Where cables leave a turning joint inside a robot arm, they must be gripped so that the twist stays in the free length behind them; this happens at two places in each arm, so 1,000 brackets are needed a year. The cables run through a split rubber grommet made for a 20 mm hole in a 2 mm wall, and the casting beside them offers two posts with M4 threads, 33 and 48 mm from the grommet's centre on one line. The cables may pull along their run with about 50 N, and the place is dry and covered.

The grommet asks for a 2 mm wall, and both posts end in one plane, so a flat strip with three holes will do and nothing needs bending. I cut it by laser from 2 mm S235 and zinc plate it.

It is 68 mm long and 26 wide, which leaves 3 mm of steel on each side of the 20 mm hole. The two screw holes are 4.5 mm, and two screws in line keep the strip from turning when the cables twist.

A pull of 50 N acts 33 mm from the nearer screw. Across that hole 21.5 mm of width is left, so the stress is 50 x 33 / 14.3 = 115 MPa, about half the steel's yield. The strip gives way by less than 0.2 mm.

CAD program (OpenSCAD, mm):

```openscad
// Lead bracket.

$fn = 96;

CLEAR_4 = 4.5;
ELBOW_GROMMET_HOLE = 20;  // split, so that it goes round the finished leads
BRACKET_THICK = 2;
BRACKET_HALF = 13;
BRACKET_HOLES = [33, 48];
BRACKET_CORNER = 6;

eps = 0.01;

module rounded_rectangle(size, r) {
    offset(r = r)
        square([size[0] - 2 * r, size[1] - 2 * r], center = true);
}

module bracket() {
    difference() {
        linear_extrude(BRACKET_THICK)
            translate([(BRACKET_HOLES[1] + 6 - BRACKET_HALF - 1) / 2, 0])
                rounded_rectangle([BRACKET_HOLES[1] + 6 + BRACKET_HALF + 1, 2 * BRACKET_HALF], BRACKET_CORNER);

        translate([0, 0, -eps])
            cylinder(d = ELBOW_GROMMET_HOLE, h = BRACKET_THICK + 2 * eps);

        for (x = BRACKET_HOLES)
            translate([x, 0, -eps])
                cylinder(d = CLEAR_4, h = BRACKET_THICK + 2 * eps);
    }
}

bracket();
```
